In a spring-applied holding brake, this part turns with the shaft and carries the two friction rings.

- Hub: 38 mm square, its corners rounded off on a 48 mm circle. The part must slide along it freely and pass on 16 N m in both directions.
- Friction rings: 76 mm outside, 59 mm inside, 1 mm thick, one bonded to each face.
- With the brake on, 594 N squeezes part and rings between two steel plates 5.0 mm apart. Released, the gap is only 0.2 mm in all, so this part may add no more than ±0.01 mm.
- Three fixed posts, 7 mm across, stand round it at 42.5 mm radius and must never be touched.
- Dry, warm, inside a closed motor.
- 10,000 a year, one per brake.

Two 1 mm rings in a 5 mm space leave 3 mm for the core. A core of friction compound would have to take the hub's blows on its own edges, so this one is mild steel S235.

The outline is a plain 76 mm circle, the size of the rings. The posts begin at 39 mm radius, which leaves 1 mm all round for play. The hole is 38.3 mm across flats with its corners on 48.6 mm, so the disc slides on the hub. The price is about 0.6° of free rotation each way when the brake holds.

Hole and rim are cut in one stroke, so they run true to each other. Blanked sheet does not keep ±0.01 mm, so both faces are ground after deburring. A phosphate coat then gives the adhesive a key.

CAD program (build123d, mm):

```python
"""Friction disc. The steel core, which takes the hub's blows and carries a lining on each face."""

from build123d import *

DISC_D = 76
DISC_T = 3
HUB_SQUARE = 38
HUB_CORNERS = 48
HUB_PLAY = 0.3


def hub_square(play=0.0, wall=0.0):
    with BuildSketch() as square:
        side = HUB_SQUARE + play + 2 * wall
        Rectangle(side, side, rotation=45)
        Circle(HUB_CORNERS / 2 + play + wall, mode=Mode.INTERSECT)
        fillet(square.vertices(), 1.5 + wall)
    return square.sketch


with BuildPart() as core:
    with BuildSketch():
        Circle(DISC_D / 2)
        add(hub_square(HUB_PLAY), mode=Mode.SUBTRACT)
    extrude(amount=DISC_T)

result = core.part
```
